- What it does: it is the visible blue pivot of a figure that sways for hours at a time and can be turned all round.
- Datum: ball centre, z up, angles seen from above.
- It rolls on three 12 mm steel balls, each touching 40 mm from the datum, 45° from the lower pole. Each presses with 8 N. Tilt reaches 16°, but only 12.5° straight toward or away from the magnet's side, where lobes of the tube's rubber stop meet the seat sooner.
- A 15 mm aluminium tube passes through along z and must be fast in it. A 3 × 32 mm pin at 90°, level with the datum, locks the two, starting 5.7 mm from the axis.
- A magnet 12 mm across and 20 mm long points out at 138°, dipping 21°, its inner end 12 mm from the datum.
- A steel ring, 21 mm outside, lies on top round the tube.
- The colour must survive the rolling. Dry room.
- Ten needed a year.

Small steel balls concentrate the load: 8 N on each gives an estimated 145 MPa. They would also roll a coat of paint off. I choose phenolic laminate, coloured throughout, turned to 80 mm and polished, so there is no coat to lose.

The bore is 15.08 mm, a thin glue gap round the tube, and 55.6 mm long, which holds the tube straight. The pin's 3.1 mm hole runs in from the side. A 21 mm flat on top seats the steel ring.

A 34 mm hollow is turned from below up to z = −17. It has to stay inside the rolling tracks. At full tilt a contact comes within 45 − 16 = 29° of the lower pole, a radius of 40 × sin 29° = 19.4 mm, and the hollow's edge is at 17 mm.

The magnet's 12.1 mm hole is drilled from outside along its dipping axis, so the magnet lies 8 mm under the surface. The hole must stay outside the tracks. Toward the magnet a contact comes no higher than 45 + 12.5 = 57.5° from the lower pole, and the hole's rim begins at 69 − 8.7 = 60.3°, 2 mm further on.

The part in CadQuery (millimetres):

```python
"""Pivot ball."""

import math
import cadquery as cq

BALL_D, BALL_FLAT_D = 80, 21
BALL_BORE = 15.08  # 19/32 reamer
BALL_END = math.sqrt(BALL_D**2 - BALL_FLAT_D**2) / 2
BALL_HOLLOW_D, BALL_HOLLOW_Z = 34, -17  # from below, inside the tracks of the steel balls
PIN_SEAT_D = 3.1
MAGNET_HOLE_D = 12.1
MAGNET_DIP = 21
MAGNET_IN = 12
PLATFORM_YAW = 48
CHAMFER = 0.5
BALL_HOLLOW_RIM = -math.sqrt(BALL_D**2 - BALL_HOLLOW_D**2) / 2

ball = (
    cq.Workplane("XZ")
    .moveTo(BALL_HOLLOW_D / 2, BALL_HOLLOW_RIM)
    .threePointArc((BALL_D / 2, 0), (BALL_FLAT_D / 2, BALL_END))
    .lineTo(BALL_BORE / 2 + CHAMFER, BALL_END)
    .lineTo(BALL_BORE / 2, BALL_END - CHAMFER)
    .lineTo(BALL_BORE / 2, BALL_HOLLOW_Z)
    .lineTo(BALL_HOLLOW_D / 2, BALL_HOLLOW_Z)
    .close()
    .revolve(360, (0, 0), (0, 1))
)

pin_seat = cq.Workplane("XZ").circle(PIN_SEAT_D / 2).extrude(-BALL_D)  # for the locking pin
magnet_hole = (
    cq.Workplane("XY", origin=(0, 0, MAGNET_IN))
    .circle(MAGNET_HOLE_D / 2)
    .extrude(BALL_D)
    .rotate((0, 0, 0), (0, 1, 0), 90 + MAGNET_DIP)
    .rotate((0, 0, 0), (0, 0, 1), PLATFORM_YAW + 90)
)

result = ball.cut(pin_seat).cut(magnet_hole)
```
